A delivery robot stands on two rockers, each with a drive wheel in front and a swivel caster behind. Design the rocker's arm; 3,000 a year. Sizes are from the pivot's centre.

- Pivot: two flanged bushes, 12 mm outside, 9 long, flange 1 thick, between fork walls 30.6 apart.
- Wheel: a fixed 16 mm shaft with horizontal flats 13 apart, its axis 80 ahead and 37.5 up. It must come off for service and not turn under 15 N·m. The tyre's middle is 62 outboard.
- Caster: an M10 stem, 15 long, 135 behind; its shoulder is 55 up.
- Spring: 25 mm outside, of 2 mm wire, 130 ahead, its lower end 4 below the pivot. A rubber stop 12.7 mm across hangs in its middle and meets the arm at 5° up.
- A plate's underside lies 55 up, with a slot 34 wide from 46 to 158 behind and, for the wheel's shaft and what holds it, an opening over the arm's full width from 46 to 114 ahead.
- Load: 260 N at the tyre and 90 N at the caster, doubled by sills. Swing is 5° up and 4° down. Floors may be wet.

Wheel, pivot and caster must keep their places on one piece, so I mill the arm from 6061-T6 aluminium. Nearly everything follows a single side-on outline. At 28 mm wide, it leaves room in the fork for two bush flanges and 0.6 mm of play.

The shaft drops into an open notch 16.04 mm wide and rests on its lower flat. The notch is 12.7 deep, so the 13 mm shaft stands 0.3 proud and a cap can clamp it. Two M6 threads 30 mm apart take that cap.

The beam is 32 mm deep at the pivot, which leaves 9 mm under the bush bore. Doubled tyre load gives 520 N x 80 mm = 42 N·m, only about 10 MPa of bending there. Behind, the arm climbs through the plate's slot to an 18 mm thick tail, enough for the whole 15 mm of caster thread. A round seat 6 mm deep keeps the spring in place at the nose. As a blind cup it would hold about 3 ml of water from a wet floor round the spring, so a 4 mm hole drains it down through the seat's 11 mm floor, 8.5 mm behind its middle. There it lies between the spring and the place where the rubber stop lands.

The model, in FreeCAD:

```python
"""Swing arm, built about the pivot's centre, with y ahead and z up.

plate_z, rear_y and the y and z of axle, pivot and spring are measured from the floor under the axle.
"""

import FreeCAD as App
import Part
from FreeCAD import Vector

plate_z = 100
fit_chamfer = 0.5  # leads a bush or shaft into its seat
rear_y = -215
wheel_d = 165
axle_y = 0
axle_z = wheel_d / 2
arm_w = 28
shaft_d = 16
shaft_flats = 13
shaft_play = 0.04
pivot_y, pivot_z = -80, 45
arm_under, arm_over, arm_nose, nose_top, arm_top = 15, 17, 146, 2, 43.7  # from the pivot: the beam, the nose that carries the spring, the saddle of the shaft
tail_t, tail_over, tail_knees = 18, 14, (-98, -82)  # the tail rises through the plate, over the caster; where its two slopes end
bush_d = 12
cap_l = 48
cap_pitch = 30
cap_thread = 14
cap_drilled = 17
spring_y, spring_z = 50, 41  # it stands between the arm's nose and the plate, and takes weight off a further caster at the robot's front
spring_d = 25
drain_d, drain_back = 4, 8.5  # it drains the spring's seat, between the spring and the place where the rubber stop lands

notch_y, notch_z, notch_w = axle_y - pivot_y, axle_z - pivot_z - shaft_flats / 2, shaft_d + shaft_play
seat_y, seat_z, seat_d = spring_y - pivot_y, spring_z - pivot_z, spring_d + 0.6
cap_ys = [notch_y + y for y in (-cap_pitch / 2, cap_pitch / 2)]
stem_y, tail_z = rear_y - pivot_y, plate_z - pivot_z
tail_end, tail_top = stem_y - tail_over, tail_z + tail_t
saddle_ys = (notch_y - cap_l / 2, notch_y + cap_l / 2)
over_slope, under_slope = [(-10, arm_over), (tail_knees[1], tail_top)], [(tail_knees[0], tail_z), (-12, -arm_under)]


def arm_outline():
    rear, front = saddle_ys
    points = [(arm_nose, -arm_under), (arm_nose, nose_top), (front + 4, nose_top), (front, arm_top), (rear, arm_top), (rear - 10, arm_over),
              *over_slope, (tail_end, tail_top), (tail_end, tail_z), *under_slope]
    return Part.Face(Part.makePolygon([Vector(-arm_w / 2, y, z) for y, z in points + points[:1]]))


def edges_across(shape):
    """The edges that run across the arm's whole width."""
    return [e for e in shape.Edges if len(e.Vertexes) == 2 and abs(e.Vertexes[0].X - e.Vertexes[1].X) > arm_w - 0.01]


arm = arm_outline().extrude(Vector(arm_w, 0, 0))
arm = arm.makeFillet(9, [e for e in edges_across(arm)
                         if abs(e.CenterOfMass.z - arm_top) > 1 and tail_end + 1 < e.CenterOfMass.y < arm_nose - 1])

arm = arm.cut(Part.makeCylinder(bush_d / 2, arm_w, Vector(-arm_w / 2, 0, 0), Vector(1, 0, 0)))
arm = arm.makeChamfer(fit_chamfer, [e for e in arm.Edges
                                    if isinstance(e.Curve, Part.Circle) and abs(e.Curve.Radius - bush_d / 2) < 0.01])

# the motor's shaft lies here on its flat
arm = arm.cut(Part.makeBox(arm_w, notch_w, 20, Vector(-arm_w / 2, notch_y - notch_w / 2, notch_z)))
arm = arm.makeChamfer(fit_chamfer, [e for e in edges_across(arm)
                                    if abs(e.CenterOfMass.y - notch_y) < notch_w and abs(e.CenterOfMass.z - arm_top) < 0.01])

arm = arm.cut(Part.makeCylinder(seat_d / 2, arm_over, Vector(0, seat_y, seat_z)))
arm = arm.cut(Part.makeCylinder(drain_d / 2, seat_z + arm_under + 2, Vector(0, seat_y - drain_back, -arm_under - 1)))
for y in cap_ys:
    arm = arm.cut(Part.makeCylinder(6 / 2, cap_thread, Vector(0, y, arm_top), Vector(0, 0, -1)))
    arm = arm.cut(Part.makeCylinder(5 / 2, cap_drilled, Vector(0, y, arm_top), Vector(0, 0, -1)))
arm = arm.cut(Part.makeCylinder(10 / 2, tail_t + 2, Vector(0, stem_y, tail_z - 1)))

result = arm
Part.show(result)
```
